In a two-pole circuit breaker, one rocking part opens and closes both contacts. It turns 24° on a 2 mm pin and passes through a 7.4 mm hole in an insulating wall, which lies 2.4 to 3.5 mm to the left of the centre plane; a second, neutral arm holder must turn with it beyond that wall. On the right it carries a 1.2 mm thick contact arm with a 4.2 mm bore, centred 2.65 mm out, and that arm's 3.2 mm spring, 7.8 mm above the axis. A latch piece turns on it 10.1 mm from the axis, between 3.5 and 5.6 mm out, and loads it with up to 25 N. A trip lever with a 4.14 mm bore turns on the same axis, 3.35 to 7.5 mm out, and one leg of its spring, 7.2 mm out, must bear on this part. The neutral arm, also with a 4.2 mm bore, turns on this part 5.6 mm to the left. A rib in the case stops it at OFF. An opening spring pushes with 9 N, 7 mm below the axis. Its front edge must show red through a window at ON, and a separate green piece at OFF. We build 2,000,000 a year.

This part insulates one pole from the other and sets the latch's position, so I mould it in red PBT-GF30, which hardly swells with moisture. A plate 1.6 mm thick carries everything, with a 4 mm sleeve, 12.8 mm long, on the pin.

A 7 mm journal fills the hole in the wall to 0.2 mm all round. Beyond it a key with two flats, 4.4 mm apart, drives the neutral holder.

The latch piece turns on a 2.2 mm peg. A 4 mm boss supports the peg up to 0.1 mm below that piece, so the load's lever is 1.15 mm: 25 × 1.15/1.05 = 27 MPa. From the bare plate the lever would be 3.75 mm and the stress 89 MPa.

Lugs seat the contact spring and stop the arm. The rim, 14.3 mm from the axis, is the red field, and a small peg next to it takes the green piece. A 2.1 mm post, 7.8 mm from the axis, holds the trip lever's spring, and the post's foot meets the case's rib at OFF.

CAD program (build123d, mm):

```python
"""Carrier, drawn about its axis as it stands at ON: x runs from front to back, y up, and z to the right from the centre plane."""

from collections import namedtuple
from math import acos, atan2, cos, degrees, dist, radians, sin
from build123d import *

def polar(radius, angle, centre=(0, 0)):
    return centre[0] + radius * cos(radians(angle)), centre[1] + radius * sin(radians(angle))


def turned(point, angle, centre=(0, 0)):
    return polar(point[1], angle + 90, polar(point[0], angle, centre))


def bearing(start, end):
    return degrees(atan2(end[1] - start[1], end[0] - start[0])) % 360


def corner(first, second, opposite):
    """A triangle's angle between its first two sides."""
    return degrees(acos((first**2 + second**2 - opposite**2) / (2 * first * second)))


Helical = namedtuple("Helical", "wire radius pitch turns legs")
Spring = namedtuple("Spring", "wire outer coils free fitted")
INSIDE = 7.7
WEB = (-3.5, -2.4)
PHASE = 2.65
DRAFT = 0.6
PLAY = 0.1
HUB = (-56.6, -9.2)
THROW = 86
PIVOT = (-42.5, 7.5)
PIN_D = 2
SLEEVE_D = 4
SLEEVE_END = 6.4
CRANK_R, CRANK_ON = 4.8, 50.5  # at ON the toggle stands 22 degrees past dead centre
RUNNING = 0.07
CATCH_AT, CATCH_PEG_R, CATCH_W, EYE_R, EYE_ON = polar(10.1, 162), 1.1, (3.5, 5.6), 3.3, 283
RESET = 9  # at OFF the latch piece stands turned back on this part by this angle
PLATE_W = 0.8
LUG_W = (-7.3, 4.2)
JOURNAL_R = 3.5
KEY_FLATS = 4.4
KEY_W = (-4.9, -3.65)
KEY_CORNER = 0.5
FLAG_INNER, FLAG_R, FLAG_AT, FLAG_HALF, ON_FIELD = 9, 14.3, 137, 9.5, (146.7, 170)
FLAG_PEG, FLAG_PEG_R, FLAG_FOOT = 11.2, 0.9, WEB[1] + 0.4
ARM_T = 1.2
ARM_TAIL = 1.3
SPRING_ARM = 7.8
OVERTRAVEL = 7
CRANK = polar(CRANK_R, CRANK_ON + THROW, HUB)
LATCHED_EYE, RESET_EYE = [polar(EYE_R, EYE_ON - back, CATCH_AT) for back in (0, RESET)]
LINK_LENGTH = dist(polar(CRANK_R, CRANK_ON, HUB), turned(LATCHED_EYE, 0, PIVOT))
SWING = bearing(PIVOT, CRANK) - corner(dist(PIVOT, CRANK), dist((0, 0), RESET_EYE), LINK_LENGTH) - bearing((0, 0), RESET_EYE)
CONTACT_SPRING = Spring(wire=0.45, outer=3.2, coils=6, free=8, fitted=6.3)
OPENING_SPRING = Spring(wire=0.5, outer=4, coils=7, free=10.9, fitted=9.3)
LATCH_SPRING = Helical(wire=0.35, radius=3.4, pitch=0.4, turns=3, legs=(7.5, 5.2))
LATCH_SPRING_AT = (310, 7.2)
PEG_R = 1
OPENING_SEAT = (-54, 0.5)


def peg(spring, start, along):
    """Where a peg bears on a torsion spring's first leg (along < 0) or last leg (along > 0)."""
    return turned((spring.radius + spring.wire / 2 + PEG_R, along), start + (along > 0) * 360 * spring.turns)


POST, POST_FOOT_R = peg(LATCH_SPRING, LATCH_SPRING_AT[0], -6.3), 1.6


def figure(*points, radius=0):
    """A polygon; a third number, or radius, rounds a corner."""
    with BuildSketch() as sketch:
        Polygon(*[point[:2] for point in points])
        for x, y, *own in points:
            if rounding := own[0] if own else radius:
                fillet(sketch.vertices().sort_by_distance((x, y, 0))[0], rounding)
    return sketch.sketch


def block(x0, x1, v0, v1, radius=0):
    return figure((x0, v0), (x1, v0), (x1, v1), (x0, v1), radius=radius)


def disc(centre, radius):
    with BuildSketch() as sketch:
        with Locations(centre):
            Circle(radius)
    return sketch.sketch


def fan(inner, outer, start, end):
    with BuildSketch() as sketch:
        with BuildLine():
            for radius in inner, outer:
                CenterArc((0, 0), radius, start, end - start)
            for angle in start, end:
                Line(polar(inner, angle), polar(outer, angle))
        make_face()
    return sketch.sketch


def prism(sketch, start, end, draft=DRAFT):
    """The sketch at w = start, extruded to w = end and narrowing on the way."""
    root = Plane((0, 0, start), z_dir=(0, 0, end - start))
    solids = [Solid.extrude(Pos(Z=start) * face, (0, 0, end - start)) for face in sketch.faces()]
    return [s.draft([f for f in s.faces() if abs(f.normal_at().Z) < 0.5], root, draft) if draft else s for s in solids]


SEAT_X, SEAT_HALF = -ARM_TAIL - CONTACT_SPRING.fitted, CONTACT_SPRING.outer / 2 + PLAY


def arm_lugs():
    """A contact spring's seat and its arm's stop."""
    with BuildSketch() as sketch:
        add(block(SEAT_X - 1.2, SEAT_X + 1.6, SPRING_ARM - SEAT_HALF - 0.9, SPRING_ARM + SEAT_HALF + 0.9))
        fillet(sketch.vertices().group_by(Axis.X)[0], 1.2)
        add(block(SEAT_X, 0, SPRING_ARM - SEAT_HALF, SPRING_ARM + SEAT_HALF), mode=Mode.SUBTRACT)
        add(block(ARM_TAIL, ARM_TAIL + 1.8, 5.5, SPRING_ARM + 1.2))
    return sketch.sketch.rotate(Axis.Z, -OVERTRAVEL)


def carrier_key(less=0):
    with BuildSketch() as sketch:
        Circle(JOURNAL_R - PLAY - less)
        Rectangle(3 * JOURNAL_R, KEY_FLATS - 2 * less, mode=Mode.INTERSECT)
        fillet(sketch.vertices(), KEY_CORNER - less)
    return sketch.sketch


x, v = OPENING_SEAT[0] + OPENING_SPRING.fitted - PIVOT[0], OPENING_SEAT[1] - PIVOT[1]
start = FLAG_AT - FLAG_HALF - 6
with BuildSketch() as plate:
    add(figure((4, -1), (4.4, 9.6, 1), polar(FLAG_R - 1, start), polar(FLAG_R - 2, 150), polar(FLAG_R - 1, ON_FIELD[1]), (-10.5, 0.9), (-3, -1.5)))
    add(fan(FLAG_INNER, FLAG_R - 1, start, ON_FIELD[1]) + fan(FLAG_INNER, FLAG_R, *ON_FIELD))
    Circle(4.6)
    add(disc(POST, POST_FOOT_R))
    add(Rot(Z=-SWING) * figure((x, -2), (x, v + 1), (x - 1.6, v + 1), (x - 1.6, v - 1), (x, v - 1), (x, v - 2.1), (1, v - 2.1), (2.2, -2)))
with BuildPart() as part:
    add(prism(plate.sketch, -PLATE_W, PLATE_W, 0))
    add(prism(arm_lugs(), PLATE_W, LUG_W[1]))
    add(prism(disc((0, 0), 3), PLATE_W, PHASE - ARM_T / 2 - PLAY))
    add(prism(disc(CATCH_AT, 2), PLATE_W, CATCH_W[0] - PLAY))
    add(prism(disc(CATCH_AT, CATCH_PEG_R), PLATE_W, CATCH_W[1], 0))
    add(prism(fan(FLAG_R - 1, FLAG_R, *ON_FIELD), PLATE_W, LUG_W[1]))
    add(prism(disc(polar(FLAG_PEG, FLAG_AT), FLAG_PEG_R), -PLATE_W, FLAG_FOOT, 0))
    add(prism(disc(POST, PEG_R + 0.06), PLATE_W, INSIDE - 2 * PLAY))
    add(prism(disc((0, 0), JOURNAL_R), -PLATE_W, KEY_W[1], 0) + prism(carrier_key(), *KEY_W, 0))
    Cylinder(SLEEVE_D / 2, 2 * SLEEVE_END)
    Hole(PIN_D / 2 + RUNNING)

result = part.part
```
